Fabric bellows close the gap under a lifting deck. Their top cuff is glued to a frame, which in turn is held up against the deck, so that the bellows can be changed as a unit.

From the deck's middle:
- Deck plate 958 × 598, 5 thick. M3 × 8 countersunk screws come down through it at x = −412, 0 and 412 with y = ±289, and at x = ±469 with y = −252, 0 and 252.
- Bellows cuff: 954 × 594 outside, 916 × 556 inside, on the underside. Screw tips must not reach the fabric.
- The deck's own steel frame, 890 × 492 outside, hangs down through the middle.
- The load is the bellows' weight, 1.7 kg, and their pull when stretched to 100 mm of lift.
- Indoor air; 150 a year.

Nothing can be reached from below once the bellows are glued on, so the threads have to be in this part. It is a flat ring of 3 mm S235, laser cut, with twelve M3 threads, and zinc plated.

Three millimetres is settled by the screw: 8 mm less the deck's 5 leaves 3, so the tip ends level with the underside and the thread has six turns. That is plenty for a few kilograms. But level leaves no margin: an M3 × 8 screw may be 0.29 mm over its length, and its tip would then press on a cuff that is glued across the holes. So the bellows' designer is asked for a 6 mm hole in the top cuff at each of the twelve screws, punched before the cuff is glued on; that leaves 5 mm of cuff outside each hole. The cuff doesn't have these holes yet, and until it does, a long screw can press on it. The model below draws only the flange.

The outside is 957 × 597 mm, half a millimetre inside the deck's edge all round, so no sharp rim shows. The window is 916 × 548 mm. It clears the deck's frame by 13 mm at the ends and 28 mm at the sides, and leaves a rim of 20.5 and 24.5 mm that backs the whole cuff. The corners of the window are rounded to 5 mm.

The part in build123d (millimetres):

```python
"""Upper flange."""

from functools import cache
from build123d import *

PLATE = 3
DECK_L = 958
DECK_W = 598
DECK_EDGE_SCREWS = [(x, y) for x in (-412, 0, 412) for y in (-289, 289)] + [(x, y) for x in (-469, 469) for y in (-252, 0, 252)]
DOWN = (Align.CENTER, Align.CENTER, Align.MAX)
CUT = Mode.SUBTRACT


def spots(points, z=0, frame=Location()):
    """Places at the points (x, y) of a frame, z above its plane."""
    return [frame * Pos(x, y, z) for x, y in points]


def drill(places, d, depth, sink=0):
    """Holes down from each place, with a 90 degree countersink if one is given."""
    with Locations(*places):
        Cylinder(d / 2, depth, align=DOWN, mode=CUT)
        if sink:
            Cone(d / 2, sink / 2, (sink - d) / 2, align=DOWN, mode=CUT)


@cache
def make_upper_flange():
    with BuildPart() as flange:
        with BuildSketch():
            RectangleRounded(DECK_L - 1, DECK_W - 1, 2)
            RectangleRounded(DECK_L - 42, DECK_W - 50, 5, mode=CUT)
        extrude(amount=-PLATE)
        drill(spots(DECK_EDGE_SCREWS), 3, PLATE)
    return flange.part


result = make_upper_flange()
```
